A sealed vacuum cavity in our gauge needs a small closed chamber on its lid for a getter pellet, which takes up stray gas. Design that chamber's outer wall.

Heights count from the floor of a round socket in the nickel alloy lid. The socket is 7.938 mm across and 1.3 mm deep, with a 7.1 mm hole through its floor. The pellet, 6.5 mm across, stands in that hole and its top is at 7.1 mm. A compression spring sits on it: 5 mm outside, 5 mm long when free, 2.3 N/mm. It should press with 2 to 5 N.

A circuit board lies at 15.3 mm, and neighbours leave a 13 mm circle. Air pressure acts outside, high vacuum inside. The joint must be leak-tight and survive a vacuum furnace and the heat that activates the pellet. 10,000 a year.

A one-piece cup has only one joint to seal, the one at its mouth. It is 304L, which can be deep-drawn, brazed and baked in vacuum.

The bore is 7.1 mm, in line with the lid's hole, and the wall 0.38 mm. That makes 7.86 mm outside and leaves 0.04 mm all round in the socket for the braze.

The cup is 11 mm high, so its inner end is at 10.62 mm. The spring is then 3.52 mm long and presses with (5 - 3.52) x 2.3 = 3.4 N. The inside corner radius of 1 mm leaves a flat 5.1 mm across, just enough for the spring to sit square. The top stays 4.3 mm below the board.

The blank would be about 2.6 times the cup's diameter, too much for one draw, so it takes four with an anneal between. Air pressure stresses the flat end, the weakest place, by only about 7 MPa.

CAD program (OpenSCAD, mm):

```openscad
// Getter cup.

$fn = 96;

cup_bore = 7.1;
cup_t = 0.38;
cup_h = 11;
cup_bend = 1;

eps = 0.01;

r = cup_bore / 2;
top = cup_h - cup_t;

// A solid cylinder on z = 0 with its top edge rounded
module rounded_plug(radius, height, bend) {
    rotate_extrude()
        hull() {
            square([radius, height - bend]);
            square([radius - bend, height]);
            translate([radius - bend, height - bend])
                circle(r = bend);
        }
}

difference() {
    rounded_plug(r + cup_t, cup_h, cup_bend + cup_t);
    translate([0, 0, -eps])
        rounded_plug(r, top + eps, cup_bend);
}
```
